An air cylinder pushes and pulls a carriage that has its own guide. This piece links the two and must pass thrust but no side load, as their axes can be up to 1 mm apart.

Measure from the end face of the cylinder's rod. The rod is 20 mm across, with an M10 thread 16 deep and two flats 17 apart for a spanner. The carriage's underside is 7 mm above that face. It has a slot 12 mm wide through a 6 mm lip, and above the lip a wider slot, 22 across and 6.1 high. Both slots are open at one side, where the carriage slides on, and end in a half circle on the axis.

Thrust is up to 1,130 N either way, reversing every stroke. The place is dry and clean, without lubrication. Quantity: 200 a year.

A headed stud in the T-slot gives the freedom asked for. The 20 mm head has 1 mm to each side in the 22 mm slot, and so has the 10 mm neck in the 12 mm one. The head is 6 mm thick in 6.1, so only 0.1 mm is lost at each reversal.

Stainless 303 turns easily and needs no plating. The stud is turned and threaded from bar in one piece, then given two flats.

The foot matches the rod at 20 mm across and 6 mm high, with flats 17 apart, so one size of spanner holds both parts. It ends 1 mm below the carriage. The M10 thread is 11 mm long, behind a 3 mm relief that lets the foot seat flat on the rod. That relief, 7.7 mm across, is the weakest section: 1,130 N / 46.6 mm² = 24 MPa.

CAD program (CadQuery, mm):

```python
"""Joint stud."""

import cadquery as cq

edge = 0.5  # chamfer on turned edges and seats
lead_in = 1  # chamfer where a seal, shaft or thread enters
carriage_z = 73
tee_lip = 6
tee_h = 6.1
rod_end_z = 66
rod_flats = 17
relief_w = 3
stud_d, stud_head_t, stud_neck_d, stud_foot_t, stud_thread_l, stud_relief_d = 20, 6, 10, 6, 11, 7.7

head = carriage_z + tee_lip + (tee_h - stud_head_t) / 2 - rod_end_z

stud = (
    cq.Workplane("XY", origin=(0, 0, -stud_thread_l - relief_w))
    .circle(10 / 2).extrude(stud_thread_l)
    .faces(">Z").workplane().circle(stud_relief_d / 2).extrude(relief_w)
    .faces(">Z").workplane().circle(stud_d / 2).extrude(stud_foot_t)
    .faces(">Z").workplane().circle(stud_neck_d / 2).extrude(head - stud_foot_t)
    .faces(">Z").workplane().circle(stud_d / 2).extrude(stud_head_t)
    .faces("<Z").edges().chamfer(lead_in)
    .faces(">Z").edges().chamfer(edge)
)
flats = (
    cq.Workplane("XY")
    .rarray(1, rod_flats + stud_d, 1, 2)
    .rect(stud_d, stud_d)
    .extrude(stud_foot_t)
)

result = stud.cut(flats)
```
